Two levers in a tool changer's gearbox swing on fixed pins of this one design, so 600 are needed a year. With the boss on the housing's back wall as datum, the wall has a 20 mm bore 18 mm deep, and the removable cover begins 120 mm away with a 20 mm hole 11 mm deep; between them a lever hub runs from 46 to 106 mm on two drawn-cup needle bearings without inner rings, for a 20 mm shaft, with a 1.5 mm thrust washer at each end and 0.1 mm float. A link pulls on the lever with up to 4.5 kN at 111 mm from the datum, the levers swing up to 58° in an oil bath, and the cover must lift off without disturbing them.

Held only in the wall, the pin would bend under 4.5 kN x 111 mm, about 635 MPa at the wall. So it also reaches 10 mm into the cover, and the stress falls to roughly 140 MPa. That end is 19.96 mm, a sliding fit, so the cover lifts off; the wall end is 20.03 mm and is pressed in for 17 mm.

A 28 mm collar, 44.5 mm long, seats on the boss and is the stop for the first thrust washer. At the other end a groove for a 20 mm circlip holds washer and lever when the cover is away.

The needles run directly on the 19.99 mm journal, so it has to be hard: 16MnCr5, turned, case hardened and ground.

The model, in CadQuery:

```python
"""Rocker pivot. Pressed into the back wall; the cover slides onto its other end.

z = 0 is the end in the wall, so the boss's face lies at z = 17; BOSS_Y and LEVER_Y count from the cover's outer face.
"""

import cadquery as cq


def long(steps):
    """Turned pieces are lists of steps (diameter, length), from z = 0 up."""
    return sum(length for _, length in steps)


EDGE = 0.5
CLIP_20 = (19, 1.3, 2.6, 1.2)
BOSS_Y = 135
LEVER_Y = 29
HUB_H = 60
WASHER = 1.5
HUB_FLOAT = 0.1
PIVOT_D = 20
PIVOT = [(PIVOT_D + 0.03, 17), (28, BOSS_Y - LEVER_Y - HUB_H - WASHER), (19.99, 73.5), (PIVOT_D - 0.04, 12)]
PIVOT_GROOVE = (CLIP_20[0], long(PIVOT[:2]) + HUB_H + 2 * WASHER + HUB_FLOAT + CLIP_20[1] / 2, CLIP_20[1])


def turned(steps):
    body = cq.Workplane("XY")
    for k, (d, length) in enumerate(steps):
        level = cq.Workplane("XY", origin=(0, 0, long(steps[:k])))
        body = body.copyWorkplane(level).circle(d / 2).extrude(length)
    return body


def groove(root, z, width, outer=200):
    return (
        cq.Workplane("XY", origin=(0, 0, z - width / 2))
        .circle(outer / 2)
        .circle(root / 2)
        .extrude(width)
    )


pivot = (
    turned(PIVOT)
    .faces("<Z or >Z").edges().chamfer(EDGE)
    .edges("%CIRCLE").edges(cq.selectors.RadiusNthSelector(-1)).chamfer(EDGE)
    .cut(groove(*PIVOT_GROOVE))
)

result = pivot
```
